Feed must not get past the edges of a cross conveyor's belt. The belt is 510 mm wide and 3 mm thick and runs at 1 m/s, in both directions, between two steel side plates 540 mm apart; its rollers are 1,200 mm apart. Each side plate has four M8 threads, 180 and 540 mm to each side of the middle and 14.15 mm above the belt's top. The space up to 25 mm above the belt's top is free. Between the rollers it slides on a steel bed, which reaches from plate to plate with its top 3.5 mm below the belt's top. The belt may wander sideways, and its edges must never rub on the steel plates. Wet, acid feed slides over the part, and the air is between 0 and 40 °C, with fitting at about 20. Two sides on 30 machines a year.

HDPE slides well against the belt and does not mind acid. The part is a profile sawn to 1,200 and slotted. Its foot, 12 thick, lies on the side plate and reaches 2.5 below the belt's top. The belt's edge runs 3 away from it and, if it wanders, meets plastic.

From the foot a lip reaches 36 out from the plate, 21 over the belt, with 0.5 of air under it. Its top slopes from 6 down to 3, so feed slides off on to the belt.

Over 20 K the plastic grows about 1.4 more than the steel at the outer screws. The holes are therefore slots along the belt, 14 long and 10.4 high, whose straight part leaves a 10 mm steel sleeve 1.8 each way. The sleeve also takes the screw's force, which the plastic would creep under.

Round holes of 13.5 would leave 1.75 up and down too, and nothing clamps the plastic: the seal would sink by the 0.5 of air until its lip dragged on the belt. The slots leave 0.2 up and down, and the sleeve's 8.4 bore another 0.2 on the M8 screw: left to itself the seal would sink by 0.4 and keep only 0.1 of air. So it must be held up while the screws are tightened. The sleeves then sit 0.2 high, the seal rests on them where it is drawn, and the 0.5 of air stays.

CAD program (CadQuery, mm):

```python
"""Belt seal. It lies on the rail at x = 0, with the belt's top at y = 0: its lip covers the belt's edge, and its foot keeps that edge off the steel"""

import cadquery as cq

ROLLER_D = 139.7
ROLLER_Y = 600
ROLLER_Z = 562
BELT_T = 3
BELT_TOP = ROLLER_Z + ROLLER_D / 2 + BELT_T
BELT_SEAL_W, BELT_SEAL_T, BELT_SEAL_SCREWS = 36, 12, [(y, 649) for y in range(-540, 541, 360)]
BELT_SEAL_SLOT = 14, 10.4  # long, for the plastic's growth; low, so that the seal can't sink on to the belt
BELT_SEAL_SECTION = [(0, -2.5), (BELT_SEAL_T, -2.5), (BELT_SEAL_T, 0.5), (BELT_SEAL_W, 0.5), (BELT_SEAL_W, 3), (BELT_SEAL_T, 6), (BELT_SEAL_T, 25), (0, 25)]

seal = cq.Workplane("XY").polyline(BELT_SEAL_SECTION).close().extrude(ROLLER_Y, both=True)

# slots along the belt, for the screws' sleeves
slots = (
    cq.Workplane("YZ")
    .pushPoints([(z - BELT_TOP, y) for y, z in BELT_SEAL_SCREWS])
    .slot2D(*BELT_SEAL_SLOT, angle=90)
    .extrude(BELT_SEAL_T)
)

result = seal.cut(slots)
```
